The inner ring of a robot joint's output bearing, 70 mm bore and 75 mm outside, has to be held against a shoulder on the aluminium output while 2.81 kN pulls and 98 Nm bends at once. Measured rearward from that ring's rear face, the output's collar has an external M70 × 0.75 thread from 0.4 to 3.3 mm with a 0.5 mm end chamfer; the fixed outer ring begins at 76 mm across, the housing's bore round the part is 78 mm, and a fixed wall stands at 3.7 mm. It turns in grease and reverses often, and the year's need is 1,200.

The collar's thread suggests a ring nut. Its 3.3 mm length ends flush with the collar, 0.4 mm off the fixed wall. About 2.4 mm of full thread engages. Pull and bending peak at 2,810/(π × 70) + 98,000/(π × 35²) = 38 N/mm, or 16 MPa over that length.

The body is 76.4 mm across, 0.8 mm clear of the housing. That would touch the bearing's outer ring, so the last 0.3 mm steps down to 74.4 mm and presses only on the inner one.

Six round notches, 1.6 mm deep, take a peg socket and leave 1.8 mm outside the thread. 42CrMo4 keeps so thin a ring stiff. Thread and clamping face are turned in one chucking, so the face pulls up square. Threadlocker guards against the reversals.

The part in build123d (millimetres):

```python
"""Bearing retainer.

z runs forward along the axis; the rear face of the bearing's inner ring lies at z = 43.5.
"""

import math
from build123d import *

class Round(float):
    """A corner of a turned contour that has this radius."""


LEAD = 0.3  # height of the step that carries the clamping face
SEAM = 0.15  # chamfer of the body's front edge
MAIN_BEARING = (70, 81, 5)
MAIN_BEARING_Z = 43.5
SPOKES = 6
POCKET_ANGLES = [360 * k / SPOKES for k in range(SPOKES)]
RETAINER_THREAD = MAIN_BEARING[0]
RETAINER_D = 76.4
RETAINER_FACE_D = 74.4
RETAINER_NOTCH_D, RETAINER_NOTCH_CIRCLE, RETAINER_NOTCH_DEPTH = 4.8, 78.4, 1.6  # six, for a peg socket
COLLAR_REAR = 40.2
RETAINER_OUTSIDE = [(RETAINER_D, COLLAR_REAR), (RETAINER_D, MAIN_BEARING_Z - LEAD, SEAM), (RETAINER_FACE_D, MAIN_BEARING_Z - LEAD), (RETAINER_FACE_D, MAIN_BEARING_Z)]
RETAINER_INSIDE = [(RETAINER_THREAD, COLLAR_REAR), (RETAINER_THREAD, MAIN_BEARING_Z)]


def polar(radius, angle):
    return radius * math.cos(math.radians(angle)), radius * math.sin(math.radians(angle))


def on_circle(diameter, angles):
    return [polar(diameter / 2, a) for a in angles]


def under(points, z):
    """Places on a face that looks to the rear."""
    return Locations(*[Pos(x, y, z) * Rot(180, 0, 0) for x, y in points])


def section(outside, inside):
    """Half section of a turned piece."""
    corners = outside + inside[::-1]
    with BuildSketch(Plane.XZ) as half:
        Polygon(*[(d / 2, z) for d, z, *_ in corners], align=None)
        for d, z, size in (c for c in corners if len(c) == 3):
            corner = half.vertices().sort_by_distance((d / 2, z, 0))[0]
            fillet(corner, size) if isinstance(size, Round) else chamfer(corner, size)
    return half.sketch


with BuildPart() as retainer:
    revolve(section(RETAINER_OUTSIDE, RETAINER_INSIDE), Axis.Z)
    with under(on_circle(RETAINER_NOTCH_CIRCLE, POCKET_ANGLES), COLLAR_REAR):
        Hole(RETAINER_NOTCH_D / 2, RETAINER_NOTCH_DEPTH)

result = retainer.part
```
